A drag brake holds a jib's pivot by friction, and this is its turning member. Measure from the lug's face, z = 0, on the pivot axis.

A fixed lining 70 to 84 mm across and 3 mm thick lies on that face. Inside it a lock nut, 58 mm across, reaches z 13.3, and the pivot pin ends at z 15.3. Under the nut lies a bearing shield, 63 mm across at z 2.3 and widening to 67 mm at the lug's face. Two 6 mm drive pins, of the slotted spring type, stand out of the pivot pin to z 19.8, at 12 mm on either side of the axis. Disc springs 40 mm across press toward the lug with 880 N; they are centred by a pressure piece with a 7.9 mm pilot on the axis.

The part must pass 13.5 N m from the drive pins to the lining and follow 1.5 mm of wear. The housing leaves 86 mm of diameter up to z 8, then 69 mm up to z 22. Two per machine, 300 a year, dry and grease-free.

The friction surface lies beside the lock nut and the springs sit beyond it, so the part has to be a bell that reaches over the nut. I turn it from C45 and zinc-plate it, but leave the friction face bare.

The bore is 61 mm, 1.5 mm clear of the nut all round, with a 3 mm wall. Its mouth flares to 70 mm at the lining, and so clears the bearing shield by 0.7 mm even at 1.5 mm of wear. The floor starts at z 16.8. That is 1.5 mm beyond the pin's end, exactly the wear to be followed. Drive pins that end at z 19.8 spoil the last of it: at 1.5 mm of wear they stand 0.5 mm above the floor, where the disc spring, set back to 880 N, leaves less than 0.4 mm, so that it presses on the pins instead of the lining. I therefore ask the pivot pin's designer to sink them 0.5 mm deeper, to z 19.3, before the brake is built; at full wear they then end flush with the floor's outer face. The rim is 4 mm thick and covers the whole lining, so the pressure is 880 N / 1,693 mm² = 0.5 MPa.

Two 6.2 mm holes slide on the drive pins, which must be solid for this: a 6 mm spring pin is 6.4 to 6.7 mm across when free, and its projecting end opens toward that and can jam. Wider holes would give the brake more play, so I ask the pivot pin's designer for solid 6 m6 pins, 16 mm long, pressed into holes reamed to 6 P7. Each pin carries 13.5 / 0.024 = 560 N on 2.5 mm of engagement, about 37 MPa, or 72 MPa if a 1.2 mm chamfer on its tip bears nothing; the steel takes either easily. An 8 mm centre hole takes the pressure piece's pilot, which keeps the springs on the axis.

The part in FreeCAD (millimetres):

```python
"""Brake bell. Turns with the pivot pin, slides on its two drive pins, and reaches round the lock nut to the lining on the lug."""

import FreeCAD as App
import Part
from FreeCAD import Vector

Z = Vector(0, 0, 1)
TAPER_T = 19
SEAT_DEPTH = 17
CONE_PROUD = TAPER_T - SEAT_DEPTH
PIN_THREAD = 13
SHIELD_T = 0.3
PIN_SEAT = CONE_PROUD + SHIELD_T
LINING_ID, LINING_OD, LINING_T = 70, 84, 3
BRAKE_BORE = 61
BRAKE_WALL = 3
BRAKE_T = 4
BRAKE_WEAR = 1.5
BRAKE_FLOOR = PIN_SEAT + PIN_THREAD + BRAKE_WEAR
DRIVE_PIN_HOLE = 6.2  # slides on solid 6 m6 pins that end at z 19.3
DRIVE_PINS = [(-12, 0), (12, 0)]
PRESSER_PILOT = 8


def drill(shape, d, at, along, depth):
    return shape.cut(Part.makeCylinder(d / 2, depth, at, along))


def spin(*outline):
    """Revolves a half section of (radius, z) corners about z."""
    points = [Vector(r, 0, z) for r, z in outline]
    half = Part.Face(Part.makePolygon(points + points[:1]))
    return half.revolve(Vector(0, 0, 0), Z, 360)


bore, wall, rim, top = BRAKE_BORE / 2, BRAKE_BORE / 2 + BRAKE_WALL, LINING_OD / 2, BRAKE_FLOOR + BRAKE_T
bell = spin((PRESSER_PILOT / 2, BRAKE_FLOOR), (bore, BRAKE_FLOOR), (bore, LINING_T + 2), (LINING_ID / 2, LINING_T), (rim, LINING_T), (rim, LINING_T + BRAKE_T),
            (wall, LINING_T + BRAKE_T), (wall, top - 1), (wall - 1, top), (PRESSER_PILOT / 2, top))
for x, y in DRIVE_PINS:
    bell = drill(bell, DRIVE_PIN_HOLE, Vector(x, y, top), -Z, BRAKE_T)

result = bell
Part.show(result)
```
